- Carries a servo motor's holding-brake disc on the shaft: it passes on the torque while the disc slides along it.
- Datum: front face of the brake's armature, brake applied. Distances run forward.
- Shaft seat: 19.04 mm across, from 0.5 mm behind the datum to 10.5 mm in front, where a 21.5 mm shoulder stops the hub. No key.
- Friction disc: from 0 to 4 mm, phenolic. Its web, 3 mm thick, has 18 straight-sided slots, 3.0 mm wide at 25.2 mm diameter and 1.6 mm at 29.4 mm.
- The disc is fitted blind from the rear.
- The armature's bore is only 23 mm, so the hub must not reach it. A ring on the rotor stands 18.4 mm in front.
- Torque 6.6 N m, static; little play wanted.
- 10,000 a year.

Eighteen teeth would be slow to cut, but a press forms them in one stroke. The hub is sintered steel, and only its 19 mm bore is sized afterwards. The 0.04 mm press fit carries the torque without a key.

The teeth run from 25 to 29 mm diameter and leave 0.05 mm at each flank. At 13.5 mm radius, 6.6 N m is 489 N; shared by 18 flanks of about 4 mm², that is some 7 MPa on the disc.

The hub is 10 mm long, for grip on the shaft, and ends 0.5 mm short of the armature. Its rear 0.8 mm tapers, so that the disc finds the teeth when it is turned by feel. Full teeth still cover 2.2 mm of the disc's web. The root leaves 3 mm of wall over the bore.

The model, in CadQuery:

```python
"""Brake hub. z = 0 is its front face, 10.5 mm in front of the datum, and z runs to the rear."""

import math
import cadquery as cq

HUB_BORE = 19
HUB_TEETH, HUB_TIP_D, HUB_ROOT_D, HUB_L = 18, 29, 25, 10
HUB_LEAD_L, HUB_LEAD_LAND, HUB_LEAD_IN = 0.8, 0.15, 0.6


def sin(angle):
    return math.sin(math.radians(angle))


def cos(angle):
    return math.cos(math.radians(angle))


def turned(point, angle):
    return point[0] * cos(angle) - point[1] * sin(angle), point[0] * sin(angle) + point[1] * cos(angle)


def hub_teeth(play=0, lift=0):
    """Straight-flanked teeth of the hub, with their flanks moved out by play and their tips and roots by lift."""
    root, tip = HUB_ROOT_D / 2 + lift - 0.1, HUB_TIP_D / 2 + lift
    flank = [(r, 0.8 + (HUB_TIP_D / 2 - r) / 3 + play) for r in (root, tip)]
    tooth = [(r, -side) for r, side in flank] + flank[::-1]
    return [turned(corner, k * 360 / HUB_TEETH) for k in range(HUB_TEETH) for corner in tooth]


def hub_blank():
    """The teeth taper at the rear end, where the disc comes on."""
    lead = (
        cq.Workplane("XY", origin=(0, 0, HUB_L - HUB_LEAD_L))
        .polyline(hub_teeth(-HUB_LEAD_LAND, -HUB_LEAD_LAND)).close()
        .workplane(offset=HUB_LEAD_L)
        .polyline(hub_teeth(-HUB_LEAD_IN, -HUB_LEAD_IN)).close()
        .loft(ruled=True)
    )
    return cq.Workplane("XY").polyline(hub_teeth()).close().extrude(HUB_L - HUB_LEAD_L).union(lead)


result = (
    hub_blank()
    .faces(">Z").workplane(origin=(0, 0, 0))
    .hole(HUB_BORE)
    .edges("%CIRCLE").chamfer(0.3)
)
```
